Each gripper needs a label with its type, serial number and 6 bar limit, so that an operator can order the right spares years later. The place for it is the gripper's aluminium waist, a plain cylinder 27 mm across. With the top of the clamp ring as zero, the waist is free up to 11.5 mm, where the head overhangs it by 4.5 mm.

All the text should be on one side of the waist, since grippers often hang close together. Hands, oil and wiping cloths will reach it, between -10 and +35 °C. It carries no load. It goes on near the end of assembly, by hand, over an anodised surface. 1,000 a year.

Paper would soak up oil, so the label is self-adhesive PET film, 0.15 mm thick, which bends easily round a 27 mm cylinder. It is yellow, for contrast with dark print.

It is 8 mm high. In the 11.5 mm of free waist that leaves 3.5 mm to spare, so a hand-placed label needn't touch the clamp ring or tuck under the head.

It wraps 160° of the waist, just under half a turn, which keeps the text on one side. Laid flat that is 13.5 × 2.79 = 38 mm, enough for the type, the serial number and the 6 bar limit on three lines: at 2 mm high and 0.5 mm apart they take 7 of the 8 mm. The ends don't meet, so no overlap can lift.

The blank is a plain rectangle, cut on a steel-rule die.

The part in CadQuery (millimetres):

```python
"""Type label, drawn as wrapped on the waist. Z = 0 is its lower edge, 0.5 mm above the top of the clamp ring."""

import cadquery as cq

waist_d = 27
film_t = 0.15
type_label_h = 8
type_label_wrap = 160

label = (
    cq.Workplane("XZ")
    .moveTo(waist_d / 2, 0)
    .rect(film_t, type_label_h, centered=False)
    .revolve(type_label_wrap, (0, 0, 0), (0, 1, 0))
)

result = label
```
